- Fills the space between a robot's thin rear cover and a steel bracket, so that the cover's top screw can be tightened without bulging the cover in.
- Datum: the mast's axis; y runs backward.
- Bracket: flat upright face at y 144, 52 mm wide.
- Cover: ABS, its inside an upright oval with half axes of 114 mm across and 153 mm along. The part stays with the cover when that comes off.
- Screw: M6, level, in the middle, 794 mm above the floor.
- Free height: from 780 mm, where the cover's opening for the buttons ends, to the cover's edge at 806 mm.
- Load: the pull of one hand-tightened M6 screw on a rubber washer.
- 300 a year, indoors.

One face is flat and the other follows an oval, which would be slow to machine at 300 a year. Printing gives both at once, with the flat face on the bed. ABS bonds well to the ABS cover.

The block is 32 mm wide and 20 mm high, from 784 to 804 mm, so it clears the buttons' opening below and the cover's edge above. It is 8.85 mm thick in the middle, which leaves 0.15 mm for glue in the 9 mm gap. At its sides it thins to 7.3 mm with the curve.

A 7 mm hole lets the M6 screw pass with room for the cover to settle. The screw's pull goes straight through the block into the bracket, and the cover keeps its shape.

The model, in CadQuery:

```python
"""Rear block, in the robot's frame: its origin is on the floor, 78 mm behind the mast's axis."""

import cadquery as cq

WALL = 3  # thermoformed ABS
BOND = 0.15  # glue line
MAST_Y = -78
NECK = (119, 158)
REAR_SCREW_Z = 794
STOP_PANEL_Y = 144
FAR = 400


def neck_core(inset):
    """The room inside the neck, in the robot's frame."""
    return (
        cq.Workplane("XY", origin=(0, MAST_Y, REAR_SCREW_Z - 20))
        .ellipse(NECK[0] - inset, NECK[1] - inset, rotation_angle=180)
        .extrude(40)
    )


block = (
    cq.Workplane("XY", origin=(0, MAST_Y + STOP_PANEL_Y, REAR_SCREW_Z))
    .box(32, FAR, 20, centered=(True, False, True))
    .intersect(neck_core(2 + WALL + BOND))
)
rear_screw = cq.Workplane("XZ", origin=(0, 0, REAR_SCREW_Z)).circle(3.5).extrude(-FAR)

result = block.cut(rear_screw)
```
